Two of these posts hold up a test inlet into which a robot pushes a charging plug all day. They stand side by side, 180 mm apart. Each runs from a seat 16 mm above the table to the underside of the inlet's housing at 301 mm. One M8 screw on the post's axis comes in at each end, 14 mm deep at the bottom and 13.4 mm at the top. The foot has a recess 4 mm deep, which will be cut to suit the post's outline.

The plug pushes 100 N level, 364 mm above the table and square to the line between the posts. The stand is used indoors and taken apart for transport; at two a stand, that makes 200 posts a year.

Each post takes half the push. At its foot that is 50 N x 348 mm = 17.4 N m. Standard 45 x 45 mm slotted profile in 6063-T6 is ample: the bending stress is about 2 MPa, and the post's own bending moves its top by well under 0.1 mm.

The profile comes finished on all sides, so the work is one saw cut to 285 mm, and a thread and a bush in each end. A milled or welded post would add labour for nothing.

Stock profile of this size with 10 mm slots has a bore of about 10 mm on its axis, 2 mm wider than the screws, so no M8 thread can be cut there. Each end of the bore is therefore tapped M12, 20 mm deep, and takes a steel bush, M12 outside, M8 inside and at least 15 mm long, which is more than either screw uses. The bush is set in thread locker, no higher than the sawn face, and stays in the post when the stand is taken apart. The wide section helps the lower screw. The post tips over its own edge, 22.5 mm from the axis, so the screw sees 17.4 / 0.0225 = 770 N. The square outline in the foot's recess also keeps the post from turning on its single screw.

CAD program (CadQuery, mm):

```python
"""Stand post, upright on z = 0, its lower end, which sits 16 mm above the table."""

import cadquery as cq

FOOT_HEIGHT = 20
SOCKET = 4
POST = 45
BLOCK_BOTTOM = 301

# the profile's own bore, tapped M12 at each end for a steel bush with an M8 thread inside
BORE = 10
THREAD = 12
DEEP = 20

POST_Z = (FOOT_HEIGHT - SOCKET, BLOCK_BOTTOM)


def post_outline():
    """Slot-10 profile, 45 x 45."""
    a = POST / 2
    side = [(a - 2, -a), (a, 2 - a), (a, -5), (a - 4, -5), (a - 4, -10), (a - 7.5, -10), (9, -4), (9, 4), (a - 7.5, 10), (a - 4, 10), (a - 4, 5), (a, 5)]
    return [(x * c - y * s, x * s + y * c) for c, s in ((1, 0), (0, 1), (-1, 0), (0, -1)) for x, y in side]


long = POST_Z[1] - POST_Z[0]
post = (
    cq.Workplane("XY")
    .polyline(post_outline())
    .close()
    .extrude(long)
    .faces(">Z")
    .workplane(origin=(0, 0, 0))
    .hole(BORE)
    .faces(">Z")
    .workplane(origin=(0, 0, 0))
    .hole(THREAD, DEEP)
    .faces("<Z")
    .workplane(origin=(0, 0, 0))
    .hole(THREAD, DEEP)
)

result = post
```
